Dusty air in a robot vacuum must go through the filter, not round it. The filter cassette slides into the dust chamber from the front; close the gap on its other three sides.

Datum: the robot's vertical centre line, y forward, mm.
- Chamber wall: sides at x ±68, rear an arc of radius 125 about (0, -11), rear corners radius 10.
- The cassette follows the wall at a distance of 2.1 and is 9 high.
- The front ends at y -81.3, where the door's own seal takes over.
- Pressure across it: up to 2,000 Pa.
- It stays on the cassette, which the owner pulls out by hand for cleaning, and its friction alone keeps the cassette in place while the door is open.
- Wall and cassette vary by a few tenths.
- 50,000 a year.

The gap is 2.1 and varies, so the seal has to be soft and thicker than the gap. I choose closed-cell foam, as open cells would let dusty air through, 3 wide when free. Fitted, it is squeezed by 0.9, or 30%: it still seals where the gap is a few tenths wider, yet the cassette slides by hand. That squeeze also gives the friction that holds the cassette; the pull needs a trial with the chosen foam.

It is die-cut from 3 mm sheet as one U-shaped piece. A straight strip would need bending round the rear corners, where it could buckle and leak; this one already has their curve.

At 3 high it sits against the cassette's 9 mm edge with room above and below, so it needn't be placed exactly. Its inner edge is glued to the cassette all the way round; loose, it would drag off against the wall as the cassette slides. The two ends stop level with the front of the chamber and meet the door's seal there.

The part in CadQuery (millimetres):

```python
"""Filter seal. Foam round three sides of the filter; between it and the chamber's wall it is squeezed from 3 to 2.1, half from each side"""

import math

import cadquery as cq

BAY_Y = -74
TANK_Y = BAY_Y - 2
SEAL_W = 3
SEAL_GAP = 2.1
DUST_X = 68
DUST_R = 125
DUST_CENTRE_Y = -11
SEAL_Y = TANK_Y - 5.3


def dust_body(grow=0.0, front=SEAL_Y):
    x = DUST_X + grow
    r = DUST_R + grow
    corner_y = DUST_CENTRE_Y - math.sqrt(r**2 - x**2)
    return (
        cq.Workplane("XY")
        .moveTo(-x, front)
        .lineTo(-x, corner_y)
        .threePointArc((0, DUST_CENTRE_Y - r), (x, corner_y))
        .lineTo(x, front)
        .close()
        .extrude(SEAL_W)
        .edges("|Z")
        .edges("<Y")
        .fillet(10 + grow)
    )


seal = dust_body((SEAL_W - SEAL_GAP) / 2, SEAL_Y - 0.05).cut(
    dust_body(-(SEAL_W + SEAL_GAP) / 2)
)

result = seal
```
